A carrying case has plywood walls with a thin metal facing. Where a long wall meets the top or the floor, the plywood's raw edge shows and would splinter at the first knock. Protect that edge.

- The two faced surfaces meet at 90 degrees. Each lies 1.3 mm inside the case's outer planes, and the exposed edge, plywood and facing together, is 6.3 mm wide.
- The edge is 592 mm long between the outer planes. Bought corner caps fill the first 18 mm at each end; their 0.8 mm lobes lie on the outer planes and reach 26 mm from the corner.
- Two 3 mm rivets hold the part to the wall, 88 mm either side of the middle and 11.5 mm from the outer plane of the top or floor. Their heads are 5.5 mm across.
- Hands and car boots rub along it, so no sharp outer edge.
- Four per case, 800 a year.

An angle in extruded aluminium covers both faces of the edge and takes knocks that would crush plywood. It is sawn square, drilled and anodised.

The wall is 1.3 mm, so the angle fills the step up to the outer planes and the caps' lobes lie flat on it. Length is 592 - 2 x 18 = 556 mm. The ends butt against the caps' bodies and are trapped under the lobes for up to 8 mm, so square saw cuts stay hidden.

Each leg is 16 mm. That covers the 6.3 mm edge and leaves a wide strip for glue on the facing. The outer corner is rounded to 2 mm for hands. The free edges of both legs stand 1.3 mm above the facing, where hands rub too. Left square they would miss the need for no sharp outer edge, so the die rounds each leg's outer free edge to 0.5 mm.

A flute 6 mm wide and 0.3 mm deep runs along each leg, centred 11.5 mm from the corner. The 5.5 mm rivet heads sit in it, a little lower than on a plain face, and 1 mm of metal remains beneath them. Only the leg on the wall has the two 3.1 mm holes.

The part in CadQuery (millimetres):

```python
"""Long trim."""

import cadquery as cq

CASE_L = 592
SKIN = 1.3
TRIM_LEG, TRIM_R, FLUTE_W, FLUTE_D, TRIM_FLUTE = 16, 2, 6, 0.3, 11.5
TRIM_EDGE_R = 0.5  # on the legs' free edges, which stand above the facing
CORNER = 18  # the trim ends this far from a corner of the case
TRIM_RIVET_X = 88
RIVET_HOLE = 3.1


def pair(x, y):
    return [(-x, y), (x, y)]


ACROSS_WALL = cq.Plane(origin=(0, 0, 0), xDir=(0, 0, -1), normal=(1, 0, 0))


def trim(length):
    """A fluted angle along x, its legs toward +y and -z."""
    return (
        cq.Workplane(ACROSS_WALL)
        .rect(TRIM_LEG, TRIM_LEG, centered=False)
        .extrude(length / 2, both=True)
        .edges("|X and <Y and >Z")
        .fillet(TRIM_R)
        .edges("|X and ((<Y and <Z) or (>Y and >Z))")
        .fillet(TRIM_EDGE_R)
        .moveTo(SKIN, SKIN)
        .rect(TRIM_LEG, TRIM_LEG, centered=False)
        .cutThruAll()
        .moveTo(0, TRIM_FLUTE)
        .rect(2 * FLUTE_D, FLUTE_W)
        .moveTo(TRIM_FLUTE, 0)
        .rect(FLUTE_W, 2 * FLUTE_D)
        .cutThruAll()
    )


result = (
    trim(CASE_L - 2 * CORNER)
    .copyWorkplane(cq.Workplane("XY"))
    .pushPoints(pair(TRIM_RIVET_X, TRIM_FLUTE))
    .hole(RIVET_HOLE)
)
```
